A rider shuts the seat clamp of a unicycle with this hand lever, which must pull an M5 rod with 3 kN, draw it at least 1.2 mm between open and shut, stay shut by itself and need no more than about 100 N. From the seat post's axis at the collar's mid-height, the collar is 36 mm round and 15 mm high; the lever turns through 180 degrees on an upright 7.94 mm pin, 23 mm aft and 21.7 mm to the right, which the rod crosses on its way left; and its back presses on a greased washer with a hollow of 7.5 mm radius whose bottom is 14.5 mm to the right. It lives outdoors, and 1,000 are needed yearly.

A round cam of 6.5 mm radius, set 0.7 mm off the pin, draws the rod 1.4 mm. When shut, its crest has gone 10 degrees past the middle, so the rod's pull holds the lever closed.

Friction at 0.1 on cam and pin takes 3,000 × 0.1 × (6.5 + 4) = 3.2 N m. The tip is 58 mm ahead of the pin, so that is 54 N. With the cam's rise I estimate 80 N, to be tested.

A 5.5 mm slot lets the lever swing past the rod and leaves two 4 mm cheeks on the pin, loaded to 47 MPa. The arm curves round the collar, which stops it, and so keeps out of the rider's way. It is about 5 mm thick there. It ends in an open loop 18 mm high for the finger, and beside the loop's opening 80 N at the tip gives about 75 MPa.

I mill it from 6061 bar, first in plan and then from the side, and lacquer it with the cam's face and the pin's hole masked. The pin has only 0.06 mm of play, which a coat 0.03 mm thick would fill, and the cam would rub its own coat off into the grease.

The part in build123d (millimetres):

```python
"""Lever."""

import math
from build123d import *

COLLAR_D = 36
CAM_X = -23
CAM_R = 6.5
LUG_W, CAM_THROW, CAM_PAST_CENTRE, CAM_PIN_D = 24, 0.7, 10, 8
CAM_WASHER_T = 2.5
CAM_Y = -(LUG_W / 2 + CAM_WASHER_T + CAM_R)
LEVER_H, FORK_W, FORK_END_X = 13.5, 5.5, -16.5
LOOP_FROM_X, LOOP_WIDEST_X, LEVER_TIP_X, LOOP_H, LOOP_TIP_R = 7, 19, 35, 18, 4.5
LOOP_HOLE_X, LOOP_HOLE_H, LOOP_HOLE_SIDE_R, LOOP_HOLE_END_R = 20, 9, 28.5, 3.5
LEVER_T, LEVER_TIP_Y = 4.5, -8


def polar(r, angle):
    return Vector(r * math.cos(math.radians(angle)), r * math.sin(math.radians(angle)))


CAM_PIN_AT = Vector(CAM_X, CAM_Y - CAM_THROW)
CAM_AT = CAM_PIN_AT + polar(CAM_THROW, 90 + CAM_PAST_CENTRE)  # shut, the cam's crest has passed the middle of its washer


def lever_plan():
    """The lever from above: the cam, and the arm that wraps the collar."""
    cam, touch = CAM_AT, polar(COLLAR_D / 2, -85)
    with BuildSketch() as plan:
        with BuildLine():
            inner = ThreePointArc(cam + (0, 2.5), touch, (LEVER_TIP_X, LEVER_TIP_Y))
            outer = ThreePointArc(cam + polar(CAM_R, -85), touch + polar(LEVER_T + 0.5, -85), (LEVER_TIP_X, LEVER_TIP_Y - LEVER_T + 0.5))
            Line(inner @ 0, outer @ 0)
            Line(inner @ 1, outer @ 1)
        make_face()
        with Locations(cam):
            Circle(CAM_R)
        fillet(plan.vertices().sort_by_distance(cam + polar(CAM_R, 30))[0], 3.5)
    return plan.sketch


def lever_side():
    """The lever from the right: a band that swells into the oval loop."""
    rise = LOOP_HOLE_SIDE_R - LOOP_HOLE_H / 2
    half = math.degrees(math.acos(rise / (LOOP_HOLE_SIDE_R - LOOP_HOLE_END_R)))
    with BuildSketch() as oval:
        with BuildLine():
            upper = CenterArc((LOOP_HOLE_X, -rise), LOOP_HOLE_SIDE_R, 90 - half, 2 * half)
            lower = CenterArc((LOOP_HOLE_X, rise), LOOP_HOLE_SIDE_R, 270 - half, 2 * half)
            TangentArc(upper @ 1, lower @ 0, tangent=upper % 1)
            TangentArc(lower @ 1, upper @ 0, tangent=lower % 1)
        make_face()
    with BuildSketch() as side:
        with BuildLine():
            tip = CenterArc((LEVER_TIP_X - LOOP_TIP_R, 0), LOOP_TIP_R, 0, 55)
            swell = ThreePointArc(tip @ 1, (LOOP_WIDEST_X, LOOP_H / 2), (LOOP_FROM_X, LEVER_H / 2))
            Polyline(swell @ 1, (CAM_X - 2 * CAM_R, LEVER_H / 2), (CAM_X - 2 * CAM_R, 0))
            mirror(about=Plane.XZ)
        make_face()
        add(oval.sketch, mode=Mode.SUBTRACT)
    return side.sketch


with BuildPart() as lever:
    extrude(lever_plan(), amount=LOOP_H, both=True)
    with BuildSketch(Plane.XZ):
        add(lever_side())
    extrude(amount=COLLAR_D, mode=Mode.INTERSECT)
    with Locations((FORK_END_X, CAM_Y)):
        Box(3 * CAM_R, 3 * CAM_R, FORK_W, align=(Align.MAX, Align.CENTER, Align.CENTER), mode=Mode.SUBTRACT)
    with Locations(CAM_PIN_AT):
        Cylinder(CAM_PIN_D / 2, LEVER_H, mode=Mode.SUBTRACT)

result = lever.part
```
